Please design the shielding gas nozzle of a 350 A robot torch for 1.2 mm wire. Datum: the front face of the insulating bush's collar, z toward the weld.

- Bush: collar of 24 mm diameter; male thread M20×1, ending at z = 14
- Gas: about 15 l/min, from four holes at z = 21.5 in a 12 mm diffuser
- Contact tip: 8 mm diameter, tapering to 5 mm at its end, z = 56
- The wire reaches z = 74.

The gas must wrap the wire evenly. The nozzle sits in the arc's heat and collects spatter, which the operator cleans out. He unscrews the nozzle by hand when it is cold. It must not touch the tip, which is live, and it should leave the weld in view. Each of 300 robots a year takes one; it is a wearing part.

Heat decides the material: copper spreads it from the mouth back along the nozzle. Nickel plating gives spatter less hold. All but the thread is round, so it is turned from bar and then tapped.

The nozzle is 59 mm long and ends 3 mm past the contact tip. The tip is shielded, and 15 mm of wire stays free and in view.

Past the M20×1 thread the bore is 19 mm. That leaves 3.5 mm round the diffuser, where the four jets can spread into one stream. Over the last 22 mm the bore narrows to 15 mm. At the end of the 5 mm tip it is 15.5 mm wide, which leaves 170 mm² of opening, so 15 l/min passes at about 1.5 m/s.

The outside is 24 mm, level with the bush's collar, and tapers to 19 mm at the mouth for a better view. The wall is 2.5 mm along the body and 2 mm at the mouth. A shallow groove runs round the body.

The part in FreeCAD (millimetres):

```python
"""Gas nozzle."""

import math
import FreeCAD as App
import Part
from FreeCAD import Vector

LEAD = 0.5  # lead-in chamfer
FINE = 1  # the pitch of the M20x1 thread


def chamfered(points):
    """The corners of an outline; a third number is the chamfer of that corner."""
    out = []
    for before, p, after in zip([points[-1], *points], points, [*points[1:], points[0]]):
        for q in (before, after) if len(p) > 2 else ():
            f = p[2] / math.hypot(q[0] - p[0], q[1] - p[1])
            out.append((p[0] + f * (q[0] - p[0]), p[1] + f * (q[1] - p[1])))
        out += [p] if len(p) == 2 else []
    return out


def turn(profile):
    """Revolves a profile of (radius, height) about the z axis."""
    points = [Vector(x, 0, z) for x, z in chamfered(profile)]
    section = Part.Face(Part.makePolygon(points + points[:1]))
    return section.revolve(Vector(0, 0, 0), Vector(0, 0, 1), 360)


NOZZLE_D = 24
NOZZLE_L = 59
NOZZLE_BAND = (20, 23)
BUSH_D = 20
BUSH_L = 18
BUSH_COLLAR = 4
NOZZLE_THREAD = BUSH_L - BUSH_COLLAR + 2

r, seat, inner, (low, high) = NOZZLE_D / 2, BUSH_D / 2, (BUSH_D - FINE) / 2, NOZZLE_BAND
result = turn([
    (seat, 0),
    (r, 0, LEAD),
    (r, low),
    (r - 0.6, low),
    (r - 0.6, high),
    (r, high),
    (r, NOZZLE_L - 22),
    (r - 2.5, NOZZLE_L, LEAD),
    (inner - 2, NOZZLE_L),
    (inner, NOZZLE_L - 22),
    (inner, NOZZLE_THREAD),
    (seat, NOZZLE_THREAD),
])

Part.show(result)
```
